Twelve of these on each vehicle, 720 a year, hold the sheet floors of two equipment cabinets 48 mm above the chassis tubes. Each stands on a tube whose top is flat over 60 mm, with its axis up to 17 mm from the tube's centre line, and takes an M8 screw from above through a 15 mm hole in the 2 mm floor, which may lie 3.5 mm off. In a hard stop one sees about 500 N up or down and 250 N sideways.

A length of 25 mm round bar, sawn to 48 mm and welded upright, does the job with a single threaded hole. S235 welds readily to the tube.

Two things fix the diameter. The floor's hole has a radius of 7.5 mm and may be 3.5 mm off, so the top must reach beyond 11 mm to support the sheet all round; 12.5 mm does. On the other side, an axis 17 mm off centre leaves 13 mm to the edge of the tube's flat, so much more would hang over the rounded corner.

The M8 thread is 20 mm deep. Its 6.8 mm drilling goes right through, which keeps chips out of the tap's way. Sideways, 250 N at 48 mm gives 12 N m, about 8 MPa at the weld.

CAD program (CadQuery, mm):

```python
"""Tray boss."""

import cadquery as cq

RAIL_TOP = 150
SEAM_Z = 360
SKIN = 2
BOSS_D = 25
BOSS_THREAD = 20
TUBE_H = 120
WHEEL_D = 200
AXLE_Z = RAIL_TOP + WHEEL_D / 2
FRAME_TOP = AXLE_Z + TUBE_H / 2

height = SEAM_Z - SKIN - FRAME_TOP
boss = (
    cq.Workplane("XY")
    .circle(BOSS_D / 2)
    .extrude(height)
    .faces(">Z")
    .workplane()
    .cboreHole(6.8, 8, BOSS_THREAD)
)

result = boss
```
